Behind each of the two facing contacts of a vacuum interrupter sits a conductor that leads the current round the axis, so that the field along the axis keeps a 31.5 kA arc diffuse; one piece must serve both sides, turned over, with the two fields adding. From the stem's shoulder as datum, a spigot 27.9 mm across reaches 10.9 mm forward, a steel spool with 35.9 mm ends stands from 11 to 28.4 mm and takes the 3,100 N of contact force, and the contact plate, 80 mm across, rests at 30 mm with a spigot 59.9 mm across and 1.5 mm long pointing back. The conductor works in vacuum, carries 2,000 A continuously and 31.5 kA for 4 s, keeps 14 mm clear of a surrounding shield of 109 mm bore, and is needed 12,000 times a year.

The current must travel round the axis between stem and plate. I use a cup of oxygen-free copper, 80 mm across and 30 mm high, with six slots sawn through its 10 mm wall at a tilt of 20°. Each slot runs about 106° round the outside, while the next starts after 60°, so the current has to wind up the fingers between them. A cup turned over keeps its hand, so the two fields add.

The fingers have about 610 mm² in all by estimate, which makes 3.3 A/mm².

At the rim, a notch 4 mm wide and 1.4 mm deep takes off each finger's feather edge.

The 28 mm socket goes right through the floor, so the spool also stands on the stem's end. A recess 1 mm deep centres it. The 60 mm bore centres the plate.

The cup is forged, which saves cutting its hollow from solid, then turned and sawn.

CAD program (CadQuery, mm):

```python
"""Coil cup."""

import cadquery as cq

SOCKET_D, SOCKET_L = 28, 11  # takes the stem's spigot
CUP_D, CUP_BORE, CUP_H, CUP_FLOOR, CUP_R = 80, 60, 30, 12, 5
SLOTS, SLOT_W, SLOT_TILT, SLOT_ROOT = 6, 1.5, 20, 15
SLOT_Z = (CUP_FLOOR + CUP_H) / 2
NOTCH_Y, NOTCH_W, NOTCH_H = 21, 4, 1.4  # takes the feather edge off each finger
SPOOL_D = 36

cup = (
    cq.Workplane("XY")
    .circle(CUP_D / 2)
    .extrude(CUP_H)
    .faces("<Z")
    .edges()
    .fillet(CUP_R)
    .faces(">Z")
    .workplane()
    .hole(CUP_BORE, CUP_H - CUP_FLOOR)
    .faces(">Z")
    .workplane()
    .cboreHole(SOCKET_D, SPOOL_D, CUP_H - SOCKET_L)
)

slot = (
    cq.Workplane("XY")
    .box(CUP_D, 2 * CUP_D, SLOT_W, centered=(False, True, True))
    .rotate((0, 0, 0), (1, 0, 0), SLOT_TILT)
    .translate((SLOT_ROOT, 0, SLOT_Z))
)
notch = (
    cq.Workplane("XY")
    .box(CUP_D / 2, NOTCH_W, NOTCH_H, centered=(False, True, False))
    .translate((SLOT_ROOT, NOTCH_Y, CUP_H - NOTCH_H))
)

for i in range(SLOTS):  # the fingers between the slots form the coil
    angle = i * 360 / SLOTS
    cup = cup.cut(slot.rotate((0, 0, 0), (0, 0, 1), angle))
    cup = cup.cut(notch.rotate((0, 0, 0), (0, 0, 1), angle))

result = cup
```
